A hip exoskeleton's left drive hangs on this arm, which runs round the pelvis to a plate at the back. The datum is the hip axis; angles run from forward to up. The drive bolts to a face 186 mm from the body's middle: M4 at radius 46, at 93, 123, 147 and 177°, and 3 mm dowels at 108 and 162°. A lid bears 5 mm inward of that face, with M3 screws at radius 46, at 8, 71 and 199°. Shell screws pass at radius 47, at 23, 247 and 315°. A 77 mm output turns inside, and a leg arm sweeps 1 mm outside the face. The shell's mouth is 31.6 mm wide at 120°. The back plate's face is 139 mm behind, with two rows of M4 threads, 69 and 87 up, every 8 mm from 12 to 68 from the middle. The arm is drawn bolted at 20 and 36; to fit the wearer's width it is set from one step further in to four further out. A belt stud needs M4, 43 behind and 83 up. A cable plug passes outward above the drive. The torque is 12 N m; 600 a year.

I cut the arm from 8 mm 6061-T6 plate by laser and roll it round the pelvis at 78 mm inside radius, so one piece runs from drive to back plate without a joint. The band is 36 mm high. Across the back, the drive twists it with 12,000 / (0.29 × 36 × 8²) = 18 MPa of shear.

The front end is a closed ring from radius 40 to 53, which leaves 1.5 mm round the turning output and carries drive and lid on its two faces. The lid and the sweeping leg arm leave only 5 mm there, so the foot is faced down on the mill, with a 2 mm blend at the step.

A 30 mm neck, leaning 30° back, joins ring and band, with 8 mm blends at the ring. Its 16 by 7 mm slot passes the cable plug; beside the slot, the 12 N m alone bends it with about 16 MPa. All holes are drilled in a jig, and the arm is anodised black.

The part in CadQuery (millimetres):

```python
"""Frame arm left, drawn as the right one and mirrored at the end.

The origin is on the hip axis, 175 from the body's middle. y runs up and z outward; x runs forward as drawn, and rearward in the mirrored result.
"""

import math
import cadquery as cq

HIP_Z = 299  # hip axis above the thigh plates' lower edge
POD_X = 175  # middle to a pod's inner face
BAND_RISE = 78  # hip axis to the middle of the frame band
FLEXION, EXTENSION = 130, 40
SIDES = (1, -1)
NECK_AT = 120
LID_SCREW_AT = (8, 71, 199)
DRIVE_AT = 90 + (FLEXION - EXTENSION) / 2
BOLT_R = 46
BOLT_AT = (-42, -12, 12, 42)
DOWEL_AT = (-27, 27)
DOWEL_D = 3
DOWEL_HOLE = DOWEL_D + 0.05  # the drive's dowels slip into the arm: the play takes up the scatter of a pair's pitch, and the screws carry the torque
EAR_AT = (-112, 112, 180)
EAR_R = 47
BAND_H, BAND_T, BAND_Z, BAND_R, BAND_BACK, BAND_GAP, BAND_NECK_W = 36, 8, 6, 78, 131, 13, 30
BEND_X, BEND_Y = POD_X + BAND_Z - BAND_R, BAND_R - BAND_BACK  # centre of the frame's corner
FOOT_R, NECK_ROOT, DRIVER_WAY = (40, 53), 8, 6.2  # the ring that carries drive and lid, its blend into the neck, and its holes to the shell's screws
FOOT_T, FOOT_STEP, FOOT_BLEND = 5, 74, 2  # inside the pod the plate is faced down, so that the output arm passes over it
FOOT_TOP = BAND_Z + FOOT_T
CABLE_SLOT = (62.5, 16, 7)  # the harness's plug passes it
WIDTH_STEP, WIDTH_ROW, WIDTH_FIRST, WIDTH_BOLTS = 8, 9, 12, (1, 3)  # bolts in steps from the first hole
BAND_HOLES = [(WIDTH_FIRST + k * WIDTH_STEP, s * WIDTH_ROW) for k in WIDTH_BOLTS for s in SIDES]
BELT_Z = HIP_Z + 83
STUD_Y = -43


def polar(r, angle):
    return r * math.cos(math.radians(angle)), r * math.sin(math.radians(angle))


BEND_Z = BAND_Z - BAND_R  # height of the bend's axis
BAND_END = BEND_Z - (BEND_X - BAND_GAP)
BAND_TOP, BAND_BOTTOM = BAND_RISE + BAND_H / 2, BAND_RISE - BAND_H / 2


def frame_foot():
    """The flat front end of a frame arm: it turns down into the neck and ends in a ring round the output."""
    lean, half = math.radians(NECK_AT - 90), BAND_NECK_W / 2

    def at(s, t):
        return -s * math.sin(lean) - t * math.cos(lean), s * math.cos(lean) - t * math.sin(lean)

    def knee(y, t):
        return at((y + t * math.sin(lean)) / math.cos(lean), t)

    def near(p):
        return cq.selectors.NearestToPointSelector((*p, BAND_Z + BAND_T / 2))

    plane = cq.Workplane("XY", origin=(0, 0, BAND_Z))
    neck = (
        plane.polyline([
            (BEND_Y, BAND_TOP),
            (BEND_Y, BAND_BOTTOM),
            knee(BAND_BOTTOM, half),
            at(BOLT_R - 3, half),
            at(BOLT_R - 3, -half),
            knee(BAND_TOP, -half),
        ])
        .close()
        .extrude(BAND_T)
        .edges("|Z").edges(near(knee(BAND_TOP, -half))).fillet(25)
        .edges("|Z").edges(near(knee(BAND_BOTTOM, half))).fillet(1.5)
    )
    ring = plane.circle(FOOT_R[1]).circle(FOOT_R[0]).extrude(BAND_T)
    slot = plane.pushPoints([at(CABLE_SLOT[0], 0)]).slot2D(*CABLE_SLOT[1:], NECK_AT).extrude(BAND_T)
    root = math.sqrt(FOOT_R[1] ** 2 - half ** 2)
    return (
        neck.union(ring)
        .edges("|Z").edges(near(at(root, half)) + near(at(root, -half))).fillet(NECK_ROOT)
        .cut(slot)
    )


def foot_facing():
    """What is milled off the foot, up to a blended step inside the neck."""
    return (
        cq.Workplane("XY")
        .box(FOOT_STEP + FOOT_R[1] + 5, 2 * FOOT_R[1] + 10, BAND_T, centered=(False, True, False))
        .translate((-FOOT_R[1] - 5, 0, FOOT_TOP))
        .edges(">X and <Z").fillet(FOOT_BLEND)
        .rotate((0, 0, 0), (0, 0, 1), NECK_AT)
    )


def band():
    """The strap that bends off the foot and runs inward behind the body."""
    outer, inner = BAND_R + BAND_T, BAND_R

    def bend(r, angle):
        x, z = polar(r, angle)
        return BEND_Y + x, BEND_Z + z

    return (
        cq.Workplane("XZ", origin=(0, BAND_TOP, 0))
        .moveTo(BEND_Y, BEND_Z + outer)
        .threePointArc(bend(outer, 135), (BEND_Y - outer, BEND_Z))
        .lineTo(BEND_Y - outer, BAND_END)
        .lineTo(BEND_Y - inner, BAND_END)
        .lineTo(BEND_Y - inner, BEND_Z)
        .threePointArc(bend(inner, 135), (BEND_Y, BEND_Z + inner))
        .close()
        .extrude(BAND_H)
    )


def make_frame_arm_right():
    arm = frame_foot().cut(foot_facing()).union(band())
    foot = cq.Workplane("XY", origin=(0, 0, BAND_Z))
    for r, angles, d in (
        (BOLT_R, [DRIVE_AT + a for a in BOLT_AT], 4.5),
        (BOLT_R, [DRIVE_AT + a for a in DOWEL_AT], DOWEL_HOLE),
        (EAR_R, [DRIVE_AT + a for a in EAR_AT], DRIVER_WAY),
        (BOLT_R, LID_SCREW_AT, 3),  # M3
    ):
        arm = arm.cut(foot.pushPoints([polar(r, a) for a in angles]).circle(d / 2).extrude(FOOT_T))
    band_bolts = (
        cq.Workplane("YZ", origin=(BEND_Y - BAND_R - BAND_T, 0, 0))
        .pushPoints([(BAND_RISE + y, BAND_END - BAND_GAP + x) for x, y in BAND_HOLES])
        .circle(4.5 / 2)
        .extrude(BAND_T)
    )
    stud_bolt = foot.pushPoints([(STUD_Y, BELT_Z - HIP_Z)]).circle(4 / 2).extrude(BAND_T)  # M4
    return arm.cut(band_bolts).cut(stud_bolt)


result = make_frame_arm_right().mirror("YZ")
```
